This worm turns the battery cage of an underwater glider and must hold it with the motor off. It drives a phosphor bronze wheel of 50 teeth, module 1.5 and 75.3 mm pitch diameter, 46.7 mm from the worm's axis. Two worms a year.

Datum: the point on the worm's axis opposite the wheel's centre. On one side a 608 bearing (8 x 22 x 7) lies from 46 to 53 mm, kept on by an 8 mm circlip outside it. On the other side a gear motor's face lies at 53 mm. Its 8 mm shaft reaches in to 38 mm, with a flat 1 mm deep; a 13 mm boss stands 1 mm off that face. The worm goes in from the motor's side through a 22 mm hole.

The motor gives 0.65 N m at 100 rpm. At the wheel's rated 9 N m, the thrust along the worm is 240 N. Greased, in dry air.

Holding without power needs a small lead angle. A single-start thread of module 1.5 on an 18 mm pitch diameter gives asin(1.5/18) = 4.8°, which locks while friction stays above about 0.08. Its 21 mm tip just passes the 22 mm hole, so a larger worm wouldn't go in.

I turn it from 303 stainless, which cuts cleanly and runs well against bronze. The thread is 28 mm long. On either side the shaft drops to 12 and 13 mm, below the 14.25 mm root, so the threading tool runs out freely. Journal and thread are cut in one chucking, so that they run true to each other.

The 12 mm part ends as a shoulder for the bearing's inner ring, followed by an 8 mm journal and the circlip's groove. The motor end is an 18 mm sleeve with an 8 mm bore, 15 mm deep. It stops 2 mm short of the motor's face, clear of the boss. One M4 set screw at 45 mm bears on the flat.

CAD program (build123d, mm):

```python
"""Worm."""

import math
from build123d import *

LEAD_IN = 0.5  # chamfer on seats and shaft ends
STARBOARD = (0, -1, 0)
MODULE = 1.5
PRESSURE_ANGLE = 20
BACKLASH = 0.06
WORM_D, WORM_L = 18, 28
HELIX = math.degrees(math.asin(MODULE / WORM_D))
WORM_LEAD = math.pi * MODULE / math.cos(math.radians(HELIX))
BRACKET_HALF = 53
WORM_BEARING = (8, 22, 7)
WORM_SET = 45
FROM_MOUTH = (Align.CENTER, Align.CENTER, Align.MIN)


def turned(*outline, mode=Mode.ADD):
    """Revolves an outline of (diameter, z) about z."""
    with BuildSketch(Plane.XZ) as section:
        Polygon(*[(d / 2, z) for d, z in outline], align=None)
    revolve(section.sketch, Axis.Z, mode=mode)


def drill(mouths, way, d, depth):
    with Locations(*[Plane(mouth, z_dir=way).location for mouth in mouths]):
        Cylinder(d / 2, depth, align=FROM_MOUTH, mode=Mode.SUBTRACT)


WORM_TIP, WORM_ROOT = WORM_D + 2 * MODULE, WORM_D - 2.5 * MODULE


def worm_gap(diameter):
    """The width of the worm's groove at a diameter."""
    return WORM_LEAD / 2 + BACKLASH + (diameter - WORM_D) * math.tan(math.radians(PRESSURE_ANGLE))


def worm_outline():
    clip, journal, end = -BRACKET_HALF, WORM_BEARING[2] - BRACKET_HALF, BRACKET_HALF - 2
    thread, relief = WORM_L / 2, WORM_L / 2 + 9
    return [(0, clip - 3), (7, clip - 3), (8, clip - 2.5), (8, clip - 0.9), (7.6, clip - 0.9), (7.6, clip), (8, clip), (8, journal), (12, journal), (12, -thread), (WORM_TIP, -thread), (WORM_TIP, thread),
            (13, thread), (13, relief), (18, relief), (18, end - LEAD_IN), (17, end), (9, end), (8, end - LEAD_IN), (8, end - 15), (7.8, end - 15), (7.8, end - 16.5), (0, end - 16.5)]


over = WORM_TIP + 1
with BuildPart() as turn:
    with BuildSketch(Plane.XZ):
        Polygon(*[(d / 2, side * worm_gap(d) / 2) for d, side in ((WORM_ROOT, -1), (over, -1), (over, 1), (WORM_ROOT, 1))], align=None)
    sweep(path=Edge.make_helix(WORM_LEAD, WORM_LEAD, WORM_D / 2), is_frenet=True)
with BuildPart() as worm:
    turned(*worm_outline())
    for k in range(-4, 4):
        add(turn.part.moved(Pos(0, 0, k * WORM_LEAD)), mode=Mode.SUBTRACT)
    drill([(0, 9, WORM_SET)], STARBOARD, 4, 9)

result = worm.part
```
